In a 101 to 1 strain wave reducer, this toothed part is held at one end and bent oval at the other, twice per input turn, at up to 5,600 rpm. Heights are from its rear clamping face.

- It carries 67 N m rated, 157 N m at repeated peaks and 284 N m momentarily.
- Clamping: between a cover at 0 and a ring at 3 mm, both centred on 110 mm. Twelve M4 bolts and four M3 screws pass on 102 mm, each screw midway between bolts. O-rings bear on both faces between 89.5 and 93.5 mm diameter.
- Bending: a bearing of 60 mm outside and 9 mm width, centred at 28 mm, lifts it 0.32 mm at two places.
- Mesh: a rigid ring of 202 teeth, module 0.3, tips on 62.43 mm, from 21 to 34 mm.
- Assembly: the toothed end passes through a 64 mm bore.
- Room: a cover stands at 35 mm.
- Quantity: 3,000 a year.

A ratio of 101 against 202 rigid teeth asks for 200 teeth here. The part must bend easily yet carry 284 N m, so the wall is thin and the steel strong: 42CrMo4, hardened to 40 HRC and peened.

Barrel and diaphragm are 0.3 mm thick. Momentary torque shears the barrel at 284,000/(2π x 30.15² x 0.3) = 166 MPa. The rim under the teeth is 0.6 mm, and bending adds 3 x 0.32/30.3² x 0.3 x 210,000 = 66 MPa there. A knee with a 1.5 mm radius on its hollow side joins the barrel to the diaphragm, which runs outward to a 3 mm brim, where the bolts have a long lever.

It is forged and bored while thick, then turned and hobbed on a mandrel. The bore is ground after hardening.

The bent barrel is a cone and lifts the open end most. The tooth flanks slope the other way, 0.04 mm up at the rear and 0.08 mm down at the open end, to bear along all 9.5 mm. Tips on 62.55 mm pass the 64 mm bore.

CAD program (CadQuery, mm):

```python
"""Flexspline. Round, as it is made. In the unit the wave bearing springs its toothed rim out by 0.32 at two places,
into full mesh, and in by as much between them, clear of the circular spline."""

import math
import cadquery as cq

LEAD_IN = 0.3  # chamfer of seats and spigots
PILOT_PLAY = 0.006  # taken off the spigot
BOLT_HOLE = 4.5  # ISO 273 clearance for M4
HOUSING_PCD, HOUSING_BOLTS = 102, 12
SCREWS = 4
SCREW_HOLE = 3.4  # ISO 273 clearance for M3
HOUSING_BOLT_START = 180 / HOUSING_BOLTS  # each screw stands midway between two bolts
BEARING_W = 7
WAVE_OD = 60
WAVE_INNER_W = 6
SEAL_SINK = 0.3
SEAL_W = 5
SEAL_SEAT = SEAL_W + SEAL_SINK
REAR_PLATE = 4
SEAL_STOP_W = 0.9
RING_RELIEF = 0.3
BOSS_BORE, BOSS_W = 88, 3
FLEX_L, FLEX_WALL = 33.5, 0.3  # barrel, knee and diaphragm have one thickness
KNEE_R, BOSS_FILLET = 1.5, 1
FLEX_TEETH_W, FLEX_TAPER = 9.5, 6  # the teeth lie over the wave bearing
MODULE, PRESSURE_ANGLE, SHIFT = 0.3, 20, 3.25  # over the wave bearing's balls, like all sizes of the teeth
FLEX_TEETH = 200
FLEX_TIP_D, FLEX_ROOT_D = MODULE * (FLEX_TEETH + 2 * SHIFT + 2), MODULE * (FLEX_TEETH + 2 * SHIFT - 2.5)
MESH_DEPTH, TIP_CLEARANCE = 0.38, 0.08
MID_MESH_D = FLEX_TIP_D - MESH_DEPTH
TOOTH_RISE, TOOTH_FALL = 0.04, 0.08  # of the flanks, at the rear end and at the open end; the tips fall by as much at both
OUTER_D = 110
INNER_W = 20
INNER_GAP = 1
SPLINE_W = 10
FLANGE_W = 8.5
SKIRT = 3  # of the flange, over the circular spline
PILOT_H = 6
COVER_H = FLANGE_W + PILOT_H
COVER_STOP = COVER_H - SEAL_SEAT - SEAL_STOP_W
COVER_SHOULDER = COVER_STOP - RING_RELIEF
STOP_RING_T = 1
Z_FLEX = REAR_PLATE
Z_OUTER = Z_FLEX + BOSS_W
Z_INNER = Z_OUTER + INNER_GAP
Z_SPLINE = Z_INNER + INNER_W
Z_COVER = Z_SPLINE + SPLINE_W - SKIRT
Z_FRONT_BEARING = Z_COVER + COVER_SHOULDER - BEARING_W
Z_CAM = Z_FRONT_BEARING - STOP_RING_T - WAVE_INNER_W
Z_WAVE = Z_CAM + WAVE_INNER_W / 2
TEETH_FROM, BALL_PLANE = FLEX_L - FLEX_TEETH_W, Z_WAVE - Z_FLEX
TAPER_FROM = TEETH_FROM - FLEX_TAPER


def section(*corners):
    """Half the section of a turned piece, through corners given as (diameter, z)."""
    return cq.Workplane("XZ").polyline([(d / 2, z) for d, z in corners]).close()


def rims(body, *places):
    """The round edges at (diameter, z)."""
    return body.edges("%CIRCLE").filter(
        lambda edge: any(abs(2 * edge.radius() - d) + abs(edge.Center().z - z) < 1e-4 for d, z in places))


def flex_tooth(d):
    """Thickness of a flexspline tooth at diameter d."""
    pressure = math.radians(PRESSURE_ANGLE)
    slope = math.acos(MODULE * FLEX_TEETH * math.cos(pressure) / d)
    return d * ((math.pi / 2 + 2 * SHIFT * math.tan(pressure)) / FLEX_TEETH
                + math.tan(pressure) - pressure - math.tan(slope) + slope)


def gap_corners(levels, turn):
    """The corners of the room between two flanks that lie about the angle turn; levels are (diameter, width), from the inside out."""
    flank = [(d / 2, width / d) for d, width in levels]
    both = [(r, -half) for r, half in flank] + flank[::-1]
    return [(r * math.cos(turn + a), r * math.sin(turn + a)) for r, a in both]


def tooth_slope(z):
    """How far the flexspline's flanks stand at z above their place over the balls."""
    return (z - BALL_PLANE) * (TOOTH_RISE / (TEETH_FROM - BALL_PLANE) if z < BALL_PLANE else -TOOTH_FALL / (FLEX_L - BALL_PLANE))


def flex_gap():
    """One gap between the flexspline's teeth, about the X axis; it runs out in the taper."""
    levels = [(d, math.pi * d / FLEX_TEETH - flex_tooth(d)) for d in (FLEX_ROOT_D, MID_MESH_D, FLEX_TIP_D + 2 * TIP_CLEARANCE)]
    corners = [cq.Vector(x, y, BALL_PLANE) for x, y in gap_corners(levels, 0)]
    over_balls = cq.Face.makeFromWires(cq.Wire.makePolygon(corners, close=True))
    rear, front = [cq.Solid.extrudeLinear(over_balls, cq.Vector(tooth_slope(end), 0, end - BALL_PLANE))
                   for end in (TAPER_FROM, FLEX_L + 1)]
    return rear.fuse(front)


barrel, web, end_d = WAVE_OD + 2 * FLEX_WALL, BOSS_W - FLEX_WALL, FLEX_TIP_D - 2 * TOOTH_FALL
flexspline = section(
    (BOSS_BORE, 0), (OUTER_D - PILOT_PLAY, 0), (OUTER_D - PILOT_PLAY, BOSS_W), (barrel, BOSS_W),
    (barrel, TAPER_FROM), (FLEX_TIP_D - 2 * TOOTH_RISE, TEETH_FROM), (FLEX_TIP_D, BALL_PLANE), (end_d, FLEX_L),
    (WAVE_OD, FLEX_L), (WAVE_OD, web), (BOSS_BORE, web)).revolve(360, (0, 0, 0), (0, 1, 0))
flexspline = rims(flexspline, (barrel, BOSS_W)).fillet(KNEE_R)
flexspline = rims(flexspline, (WAVE_OD, web)).fillet(KNEE_R + FLEX_WALL)
flexspline = rims(flexspline, (BOSS_BORE, web)).fillet(BOSS_FILLET)
flexspline = rims(flexspline, (OUTER_D - PILOT_PLAY, 0), (BOSS_BORE, 0), (end_d, FLEX_L), (WAVE_OD, FLEX_L)).chamfer(LEAD_IN)

gap = flex_gap()
gaps = (cq.Workplane("XY").polarArray(0, 180 / FLEX_TEETH, 360, FLEX_TEETH)
        .eachpoint(lambda place: gap.moved(place)))
bolt_holes = (cq.Workplane("XY").polarArray(HOUSING_PCD / 2, HOUSING_BOLT_START, 360, HOUSING_BOLTS)
              .circle(BOLT_HOLE / 2).extrude(BOSS_W))
screw_holes = (cq.Workplane("XY").polarArray(HOUSING_PCD / 2, 0, 360, SCREWS)
               .circle(SCREW_HOLE / 2).extrude(BOSS_W))

result = flexspline.cut(gaps).cut(bolt_holes).cut(screw_holes)
```
